A shear's back stop is set by a handwheel whose dial shows single millimetres but starts again after every 160, so a second scale must tell the turns apart over 580 mm of travel. It lies in a milled bed in the sloping flank of the sliding steel bar that carries the stop: 10.4 mm wide, 620 mm long, 1.4 mm deep, open along the flank's lower edge, with corners of 11 mm radius at its ends, and zero belongs 20 mm from the bed's rear end. The flank slides through a close guide, so nothing may stand out of the bed, and the fixed pointer's tip hangs 1.3 mm inside the bed's upper edge. The bar is oiled daily, and 300 scales are needed a year.

The dial already gives the millimetres, so this scale only has to show which centimetre is meant. It has 59 marks, 10 mm apart, from 0 to 580. Finer ones would add nothing and be harder to read on a sloping flank.

The marks start 1 mm from the upper edge, right under the pointer's tip. Every fifth is 5.5 mm long and every tenth 8 mm, against 3.5 for the rest, so they can be counted at a glance from the nearest long one. Without figures, though, 100 to 500 would look alike at the pointer, and the turn would have to be counted out from zero. So the figures 0, 10, 20, 30, 40 and 50, 3 mm high, stand beside the long marks, in the 5.5 mm of width that the short ones leave free. Their feet point down the slope, so they are upright to someone beside the bar.

The strip is aluminium, 1 mm thick. That leaves 0.4 mm of the bed for glue and clearance, and the guide never touches it; screw heads would have no room. At 10 x 590 mm it ends 15 mm short of either end of the bed, clear of the rounded corners. Laid against the bed's upper edge, it stays 0.4 mm inside the open one.

A laser engraves the marks and figures 0.3 mm deep and cuts the outline in the same holding. Lacquer protects it from oil and dirt.

CAD program (build123d, mm):

```python
"""Rack scale. The back stop's distance from the cut, in centimetres from its origin. The upper edge lies at -x, and the rear at +y."""

from build123d import *

SCALE_T = 1
TICK_W = 0.2
TICK_LENGTHS = [8, *[3.5] * 4, 5.5, *[3.5] * 4]
GAUGE_RANGE = 580
RACK_SCALE_W = 10
RACK_TICK_STEP = 10
RACK_TICK_START = 1 - RACK_SCALE_W / 2
FIGURE_H, FIGURE_W, FIGURE_STEP, FIGURE_GAP = 3, 1.8, 2.6, 1  # the gap is from the middle of the long mark
FIGURES = [  # the line of each digit from 0 to 5, in half widths and half heights
    [(0, 0), (2, 0), (2, 2), (0, 2), (0, 0)],
    [(0, 2), (1, 2), (1, 0), (0, 0), (2, 0)],
    [(0, 2), (2, 2), (2, 1), (0, 1), (0, 0), (2, 0)],
    [(0, 2), (2, 2), (2, 1), (0, 1), (2, 1), (2, 0), (0, 0)],
    [(0, 2), (0, 1), (2, 1), (2, 2), (2, 0)],
    [(2, 2), (0, 2), (0, 1), (2, 1), (2, 0), (0, 0)],
]


def round_corners(sketch, corners):
    """Fillets the sketch at each corner (x, y, radius)."""
    for x, y, radius in corners:
        fillet(sketch.vertices().sort_by_distance((x, y, 0))[0], radius)


def outline(plane, *corners):
    """A polygon on the plane; a corner (x, y, radius) is rounded."""
    points = [corner[:2] for corner in corners]
    if sum(a[0] * b[1] - a[1] * b[0] for a, b in zip(points, points[1:] + points[:1])) < 0:
        points.reverse()
    with BuildSketch(plane) as sketch:
        Polygon(*points, align=None)
        round_corners(sketch, [corner for corner in corners if len(corner) == 3])
    return sketch.sketch


def oblong(plane, us, vs, radius=None):
    """A rectangle between two pairs of limits."""
    (u0, u1), (v0, v1) = us, vs
    return outline(plane, *[(u, v, radius) if radius else (u, v) for u, v in ((u0, v0), (u1, v0), (u1, v1), (u0, v1))])


def rack_scale_outline():
    return oblong(Plane.XY, (-RACK_SCALE_W / 2, RACK_SCALE_W / 2), (-GAUGE_RANGE - RACK_TICK_STEP / 2, RACK_TICK_STEP / 2))


def draw_figures(number, x, y):
    """The number in lines as wide as the marks. Its feet stand at x, and it reads from y toward +y."""
    for k, digit in enumerate(str(number)):
        foot, left = x - TICK_W / 2, y + k * FIGURE_STEP + TICK_W / 2
        corners = [(foot - up * (FIGURE_H - TICK_W) / 2, left + right * (FIGURE_W - TICK_W) / 2) for right, up in FIGURES[int(digit)]]
        for (x0, y0), (x1, y1) in zip(corners, corners[1:]):
            with Locations(((x0 + x1) / 2, (y0 + y1) / 2)):
                Rectangle(abs(x1 - x0) + TICK_W, abs(y1 - y0) + TICK_W)


with BuildPart() as rule:
    extrude(rack_scale_outline(), amount=SCALE_T)
    with BuildSketch(Plane.XY.offset(SCALE_T)):
        for cm in range(GAUGE_RANGE // RACK_TICK_STEP + 1):
            with Locations((RACK_TICK_START, -cm * RACK_TICK_STEP)):
                Rectangle(TICK_LENGTHS[cm % 10], TICK_W, align=(Align.MIN, Align.CENTER))
        # Figures beside the long marks, level with their lower ends
        for cm in range(0, GAUGE_RANGE // RACK_TICK_STEP + 1, 10):
            draw_figures(cm, RACK_TICK_START + TICK_LENGTHS[0], FIGURE_GAP - cm * RACK_TICK_STEP)
    extrude(amount=-0.3, mode=Mode.SUBTRACT)

result = rule.part
```
